Design the part that carries each of the four rail ends of a strength machine and holds its rubber foot.

Take the foot's centre as datum. The rail is a steel tube 100 mm wide that lies on top of the part. It comes in from one side and stops 7 mm short of the centre; a sloping end plate, 110 mm wide, fills the gap up to the centre. Beyond that nothing supports the part from above.

The rubber foot has a square pocket of 147 mm, 6 mm deep, with 18.5 mm corner radii. Its rim holds by being stretched 2 to 4 mm. A floor anchor, M12, passes through the rubber 55 mm from both centre lines, on the free side.

Fully loaded, the machine weighs about 10 kN. On an uneven floor two feet may carry it all, so allow 5 kN each. Wet mopping is daily. Yearly need: 1,200.

The free half decides the thickness. Spread over 150 × 150 mm, 5 kN presses up with 0.22 MPa on a lip that reaches 75 mm beyond the rail's end plate. In 6 mm plate that bends to 104 MPa. In 4 mm it would be 234 MPa, right at S235's yield. So it is 6 mm S235, which also fills the pocket's depth and leaves the top flush with the rubber.

The outline is 150 mm square with 20 mm corners, which stretches the 147 mm pocket by 3 mm. Round corners keep the rim from tearing.

One 13 mm hole, 55 mm from both centre lines, takes the floor anchor. It is about 48 mm clear of the end plate, so a spanner gets at it. The plate is laser-cut, welded under the rail and powder-coated with it.

The model, in OpenSCAD:

```openscad
// Foot plate.

$fn = 96;

PLATE_T = 6;
BOLT_HOLE = 13;
FOOT = 160;
FOOT_R = 25;
FOOT_RIM = 5;
FOOT_HOLE_AT = 55;

eps = 0.01;

module plate() {
    difference() {
        linear_extrude(PLATE_T)
            offset(r = FOOT_R - FOOT_RIM)
                square(FOOT - 2 * FOOT_R, center = true);

        // for a floor anchor
        translate([FOOT_HOLE_AT, FOOT_HOLE_AT, -eps])
            cylinder(d = BOLT_HOLE, h = PLATE_T + 2 * eps);
    }
}

plate();
```
